This hood covers the electronics of a 32 g toy quadcopter that bumps into walls at 1.5 m/s; 200,000 are needed a year. From the craft's centre at floor level, nose toward -x, the frame's wall tops lie at z = 19 mm, y = ±12.4 at x = ±7.5; the frame is 14 wide at its nose end (x = -19.7) and 20 at its tail (x = 20.2). Its two barbs, 1.8 wide, reach y = ±13.8 at x = -1.8, undersides at z = 14. Arms 5.8 wide leave on the diagonals, backs at z = 17.6. A 5 mm lens barrel ends at x = -24.8, z = 17.2; an 11 x 1 mm memory card leaves at x = 0, z = 23.5 on the +y side; switch lever and battery plug leave the tail between y = -5.7 and 7.3, z = 15.6 to 22.4. Electronics reach z = 24.2, propellers sweep above 32.5. The battery tray under the frame has two screw tabs that reach y = ±13 at x = -0.9 to 4.3, z = 12.8 to 14. A separate 1 mm panel, x = -20.4 to 21.85 and 12.4 wide, lies in the roof, flush within 0.1 mm.

The hood has to locate itself, leave openings for lens, card, switch, plug and arms, and come off for repairs, so I mould it in ABS with a wall of about 0.97 mm and sides that lean inward for draft. Two windows, 2.2 x 2.1 mm, snap over the frame's barbs. The wall's inner face lies near y = 13.1 there, so each side springs out about 0.7 mm.

Four ribs land on the wall tops at z = 19 and set the height. A fifth, at x = -19.6 and 8.5 mm off centre, passes beside the narrow nose of the frame. Put on back to front, it strikes the wider tail, so the hood cannot go on wrongly.

The tail opening and arm notches run out at the lower edge, so the core forms them. Only the nose and the two sides need slides. The lens hole is 4.4 mm, smaller than the barrel, and flares to about 5.6 mm at the nose's face. The card's slot, 11.6 x 1.3 mm, flares outward too. A rebate round the roof opening carries the panel.

The part in FreeCAD (millimetres):

```python
"""Canopy."""

import FreeCAD as App
import Part
from FreeCAD import Vector
import math

WALL = 0.95  # the thinnest wall that fills in ABS
INSIDE_R = 0.25  # inside corners of the mouldings
ARM_ROWS = [(13, 2.9, 17.6, 16.6), (16, 2.9, 17.6, 16.6), (19, 2.9, 17.6, 16.6), (22, 2.9, 17.4, 16.4), (25, 2.9, 16.7, 15.7),
            (28, 2.9, 15.6, 14.5), (31, 3, 14.5, 13.5), (34, 3.3, 14.1, 13.1), (37, 4, 16.2, 14), (40, 4.4, 20.5, 15)]
ARM_FULL = 0.8  # how square the arm's shoulders are
DECK_Z, TUB_TOP = 14, 19
TUB_REAR = 20.2
TUB_SIDE = 12.6
CATCH_X = -1.8
CATCH_W = 2.2
CATCH_H = 2.1
CATCH_PLAY = 0.2
CANOPY_PLANS = {8: [(-26.5, 3.9), (-23.4, 12.1), (0.5, 14.3), (26.2, 13), (22.5, 4.3)],
                19: [(-26.1, 3.7), (-23.1, 11.9), (0.5, 13.85), (25.8, 12.1), (22.2, 4.3)],
                30: [(-25.7, 3.5), (-22.8, 11.6), (0.5, 13), (24.6, 9.5), (21.8, 4.2)]}
ROOF_LINE = [(-28, 23.2), (-24, 25.2), (-20, 26.5), (-16, 27.5), (-12, 28.2), (-8, 28.6), (-4, 28.9), (0, 29),
             (4, 29), (8, 28.8), (12, 28.5), (16, 28), (20, 27.3), (24, 26.5), (28, 25.6)]
ROOF_HALF, ROOF_CROWN, CORNER_R, SHOULDER_R = 16, 1.3, 1.3, 0.9
SKIRT_Z, SKIRT_TAIL = 11, [(18, 11), (27, 14.8)]
CHIN_NOTCH = [(3.6, 11), (4.6, 16.2), (9.6, 11)]
PANEL_EDGE = [(-20.4, 2.2), (-15.3, 4.5), (-9.2, 5.7), (-2.5, 6.2), (4.6, 6.1), (12.3, 5.4), (23, 4)]
PANEL_REAR, PANEL_PLAY, REBATE_W = 21.85, 0.15, 0.9
LENS_Z, LENS_HOLE_D, LENS_MOUTH_D = 17.2, 4.4, 6
EYE_SLOT = [(4.3, 22.4), (6.2, 22.9), (9.8, 22.7), (9.4, 21.8), (6.4, 21.2)]
GROOVE_X, GROOVE_W, GROOVE_FLOOR = -19.6, 0.6, 11.75
TAIL_PORT_W, TAIL_PORT_Z = 17, 23.2  # switch and the cell's plug
CARD_SLOT, CARD_LEAD_IN = (11.6, 1.3), 0.4  # microSD card, 11 wide, which stands 2.6 out of it
STOP_RIBS_X = (-7.5, 7.5)
KEY_RIB_Y, KEY_RIB_T = -8.5, 1  # back to front, this rib lands on the frame's wider tail
RECORDER, RECORDER_Z = (13, 24.3, 0.8), 22
CARD_SOCKET = (11.95, 11.4, 1.42)
CARD_Z = RECORDER_Z + RECORDER[2] + CARD_SOCKET[2] / 2
LOFT_DEGREE = 8


def between(a, b, share):
    return a + (b - a) * share


def along(line, x):
    """The height of a broken line at x."""
    a, b = next(((a, b) for a, b in zip(line, line[1:]) if x <= b[0]), line[-2:])
    return between(a[1], b[1], (x - a[0]) / (b[0] - a[0]))


def prism(points, direction):
    """A polygon, extruded."""
    return Part.Face(Part.makePolygon(points + points[:1])).extrude(direction)


def drafted_block(x, y, z, width, depth, height, draft):
    """An upright block, centred on x and y, that widens towards its top."""
    sections = []
    for rise in (0, height):
        grow = rise * math.tan(math.radians(draft))
        a, b = width / 2 + grow, depth / 2 + grow
        corners = [(-a, -b), (a, -b), (a, b), (-a, b), (-a, -b)]
        sections.append(Part.makePolygon([Vector(x + u, y + v, z + rise) for u, v in corners]))
    return Part.makeLoft(sections, True, True)


def rounded_rectangle(x, y, z, width, height, radius):
    """The outline of a rounded rectangle that faces along Y."""
    arcs = []
    for start, u, v in ((0, 1, 1), (90, -1, 1), (180, -1, -1), (270, 1, -1)):
        cx, cz = x + u * (width / 2 - radius), z + v * (height / 2 - radius)
        angles = [math.radians(start + turn) for turn in (0, 45, 90)]
        arcs.append([Vector(cx + radius * math.cos(t), y, cz + radius * math.sin(t)) for t in angles])
    edges = []
    for arc, following in zip(arcs, arcs[1:] + arcs[:1]):
        edges.append(Part.Arc(*arc).toShape())
        edges.append(Part.LineSegment(arc[2], following[0]).toShape())
    return Part.Wire(edges)


def arch(u, half, base, top):
    """An arm's section: leaning flanks and a round back."""
    flank = (half - 0.04 * (top - base), between(base, top, ARM_FULL))
    poles = [(half, base), flank, (ARM_FULL * half, top), (-ARM_FULL * half, top), (-flank[0], flank[1]), (-half, base)]
    back = Part.BSplineCurve()
    back.buildFromPolesMultsKnots([Vector(u, y, z) for y, z in poles], [4, 2, 4], [0, 1, 2], False, 3)
    floor = Part.LineSegment(Vector(u, -half, base), Vector(u, half, base))
    return Part.Wire([back.toShape(), floor.toShape()])


def canopy_plan(z, inset):
    nose, cheek, waist, tail, notch = [Vector(x, y, z) for x, y in CANOPY_PLANS[z]]
    left = lambda p: Vector(p.x, -p.y, p.z)
    edges = list(Part.makePolygon([cheek, nose, left(nose), left(cheek)]).Edges)
    edges.append(Part.Arc(left(cheek), left(waist), left(tail)).toShape())
    edges.extend(Part.makePolygon([left(tail), left(notch), notch, tail]).Edges)
    edges.append(Part.Arc(tail, waist, cheek).toShape())
    # round the upright edges of a block and take the outline of its top
    block = Part.Face(Part.Wire(edges)).extrude(Vector(0, 0, -5))
    block = block.makeFillet(CORNER_R, [e for e in block.Edges if e.BoundBox.ZLength > 1])
    plan = Part.Face(max(block.Faces, key=lambda f: f.CenterOfMass.z).OuterWire)
    if inset:
        plan = plan.makeOffset2D(-inset)
    return plan.Wires[0]


def roof_section(x, z):
    low_left, low_right = Vector(x, -ROOF_HALF, z - ROOF_CROWN), Vector(x, ROOF_HALF, z - ROOF_CROWN)
    roof = Part.Arc(low_left, Vector(x, 0, z), low_right).toShape()
    sides = Part.makePolygon([low_right, Vector(x, ROOF_HALF, 0), Vector(x, -ROOF_HALF, 0), low_left])
    return Part.Wire([roof] + list(sides.Edges))


def under_roof(depth=0.0):
    """All that lies deeper than this under the canopy's top."""
    slope = lambda x: (along(ROOF_LINE, x + 1) - along(ROOF_LINE, x - 1)) / 2
    sections = [roof_section(x, z - depth * math.hypot(1, slope(x))) for x, z in ROOF_LINE]
    return Part.makeLoft(sections, True, False, False, LOFT_DEGREE)


def canopy_body(inset=0.0):
    body = Part.makeLoft([canopy_plan(z, inset) for z in CANOPY_PLANS], True, False, False, LOFT_DEGREE)
    body = body.common(under_roof(inset + 0.01)).Solids[0]
    top = max(body.Faces, key=lambda f: f.CenterOfMass.z)
    return body.makeFillet(INSIDE_R if inset else SHOULDER_R, top.Edges)


def panel_prism(grow=0.0, rear=PANEL_EDGE[-1][0] + 1):
    edge = [(PANEL_EDGE[0][0] - grow, PANEL_EDGE[0][1] + 0.6 * grow)] + [(x, y + grow) for x, y in PANEL_EDGE[1:]]
    right = [Vector(x, y, 20) for x, y in edge]
    left = [Vector(x, -y, 20) for x, y in edge]
    right_curve, left_curve = Part.BSplineCurve(), Part.BSplineCurve()
    right_curve.interpolate(right)
    left_curve.interpolate(left)
    outline = Part.Wire([right_curve.toShape(), Part.LineSegment(right[-1], left[-1]).toShape(),
                         left_curve.toShape(), Part.LineSegment(left[0], right[0]).toShape()])
    panel = Part.Face(outline).extrude(Vector(0, 0, 12))
    if rear < edge[-1][0]:
        panel = panel.common(Part.makeBox(60, 40, 20, Vector(rear - 60, -20, 16)))
    return panel


def skirt_cut():
    """All that lies under the canopy's lower edge, with the notches for the arms, the chin and the tail."""
    skirt = [(-30, 0), (SKIRT_TAIL[-1][0], 0), *SKIRT_TAIL[::-1], (-30, SKIRT_Z)]
    cut = prism([Vector(x, -18, z) for x, z in skirt], Vector(0, 36, 0))
    tools = []
    chin = [(CHIN_NOTCH[0][0], 9), (CHIN_NOTCH[-1][0], 9), *CHIN_NOTCH[::-1]]
    for side in (-1, 1):
        tools.append(prism([Vector(-28, side * y, z) for y, z in chin], Vector(6, 0, 0)))
    port = [(-TAIL_PORT_W / 2 - 0.3, 9), (TAIL_PORT_W / 2 + 0.3, 9), (TAIL_PORT_W / 2, TAIL_PORT_Z), (-TAIL_PORT_W / 2, TAIL_PORT_Z)]
    port = prism([Vector(TUB_REAR, y, z) for y, z in port], Vector(6.5, 0, 0))
    tools.append(port.makeFillet(1.2, [e for e in port.Edges
                                       if e.BoundBox.XLength > 6 and e.CenterOfMass.z > TAIL_PORT_Z - 0.1]))
    notch = Part.makeLoft([arch(u, half + 0.65, 9, top + 0.35) for u, half, top, _ in ARM_ROWS[:5]],
                          True, False, False, LOFT_DEGREE)
    for angle in (45, 135, 225, 315):
        tools.append(notch.rotated(Vector(0, 0, 0), Vector(0, 0, 1), angle))
    return cut.multiFuse(tools).removeSplitter()


def side_windows(side):
    """The catch window, and on the right the card's slot: each side's are made by one slide."""
    catch = rounded_rectangle(CATCH_X, side * (TUB_SIDE - 1.2), DECK_Z - CATCH_PLAY + CATCH_H / 2, CATCH_W, CATCH_H, 0.1)
    windows = [Part.Face(catch).extrude(Vector(0, side * 4, 0))]
    if side > 0:
        sections = []
        for y, grow in ((-1.2, 0), (0.5, 0), (1, CARD_LEAD_IN), (2.8, CARD_LEAD_IN + 0.1)):
            sections.append(rounded_rectangle(0, TUB_SIDE + y, CARD_Z, CARD_SLOT[0] + 2 * grow, CARD_SLOT[1] + 2 * grow, 0.3 + grow))
        windows.append(Part.makeLoft(sections, True, True))
    return windows


def nose_windows():
    """The lens opening and the two eye slots."""
    face = CANOPY_PLANS[19][0][0]
    lens = [(-28, 0), (-28, LENS_MOUTH_D / 2), (face - 0.2, LENS_MOUTH_D / 2), (face + 0.4, LENS_HOLE_D / 2),
            (face + 2, LENS_HOLE_D / 2), (face + 2, 0), (-28, 0)]
    profile = Part.Face(Part.makePolygon([Vector(x, y, LENS_Z) for x, y in lens]))
    windows = [profile.revolve(Vector(0, 0, LENS_Z), Vector(1, 0, 0), 360)]
    for side in (-1, 1):
        windows.append(prism([Vector(-28, side * y, z) for y, z in EYE_SLOT], Vector(6, 0, 0)))
    return windows


inside = canopy_body(WALL + 0.02)
inside = inside.cut(panel_prism(WALL).cut(under_roof(2 * WALL + 0.03)))  # the rebate's floor
for side in (-1, 1):  # ribs that stand on the frame, and one behind each groove
    for x in STOP_RIBS_X:
        inside = inside.cut(drafted_block(x, side * (TUB_SIDE + 0.45), TUB_TOP, 0.7, 2, 11, 0.6))
    inside = inside.cut(drafted_block(GROOVE_X, side * (GROOVE_FLOOR + 0.1), SKIRT_Z - 1, GROOVE_W + 1.2, 2, 19, 1))
inside = inside.cut(drafted_block(GROOVE_X, KEY_RIB_Y - 1.5, DECK_Z - 1, KEY_RIB_T, 3, 15, 0.6))  # the key rib

canopy = canopy_body().cut(inside)
# rebate and opening for the panel
canopy = canopy.cut(panel_prism(PANEL_PLAY).cut(under_roof(WALL + 0.01)))
canopy = canopy.cut(panel_prism(-REBATE_W, PANEL_REAR - 2))
for side in (-1, 1):
    canopy = canopy.cut(drafted_block(GROOVE_X, side * (GROOVE_FLOOR + 1.15), SKIRT_Z - 1, GROOVE_W - 0.2, 2, 18, 0.8))
canopy = canopy.cut(skirt_cut())
for window in side_windows(-1) + side_windows(1) + nose_windows():
    canopy = canopy.cut(window)

result = canopy
Part.show(result)
```
